Three low-voltage bushings pass through the 6 mm S355 steel front plate of an outdoor transformer tank. Their copper stems carry up to 312.5 A at 60 Hz, and steel closing round a single stem would heat up. Design the panel that is let into the front plate to carry them; the window will be cut to suit it.

With x from the tank's middle and z from the pad, the bushings are centred at (283, 468), (331, 339) and (379, 210). Each needs a 47.5 mm hole and three 3/8 inch studs on an 85.7 mm circle, one of them straight below the hole. The bushing's ears reach 12 mm round each stud.

Stay between x = 182 and 483, where the tank's lip is welded on, and z = 74 and 623. The front plate spans 496 mm here between a rib and the tank's side, and holds oil at 55 kPa. Build rate is 1,000 a year.

304 is non-magnetic, so no ring of magnetic steel closes round one stem. The front plate still surrounds all three together, but their load currents add up to zero.

The panel is a laser-cut rectangle, 129.7 × 394.7, leaning 20.4° to follow the line of the bushings. An upright one would have to be much wider. The width leaves 10.6 mm beside the outermost ears for the weld, and the length 7.5 below the lowest ear.

At 6 mm it matches the front plate and shares its bending. Even at the panel's clamped edge, which the insert doesn't reach, that is 0.055 × 496²/(2 × 6²) = 188 MPa, under 304's yield of about 205.

Only the three bushing holes are cut. The nine studs are welded to the face, which saves nine possible leaks. The corners have a 3 mm radius.

CAD program (CadQuery, mm):

```python
"""LV insert. Non-magnetic, so that no ring of magnetic steel closes round an LV stem.

The origin is the centre of the middle hole, the brief's (331, 339), on the outer face; y points up and z out of the tank.
"""

import math
import cadquery as cq

BUTT_GAP = 0.15
LV_STEP = (48, -129)
LV_LEAN = math.degrees(math.atan2(LV_STEP[0], -LV_STEP[1]))
INSERT_W = 130
INSERT_L = 395
INSERT_T = 6
LV_HOLE = 47.5

plate = (
    cq.Workplane("XY")
    .rect(INSERT_W - 2 * BUTT_GAP, INSERT_L - 2 * BUTT_GAP)
    .extrude(-INSERT_T)
    .edges("|Z")
    .fillet(3)
    .rotate((0, 0, 0), (0, 0, 1), LV_LEAN)
    .pushPoints([(k * LV_STEP[0], k * LV_STEP[1]) for k in (-1, 0, 1)])
    .hole(LV_HOLE)
)

result = plate
```
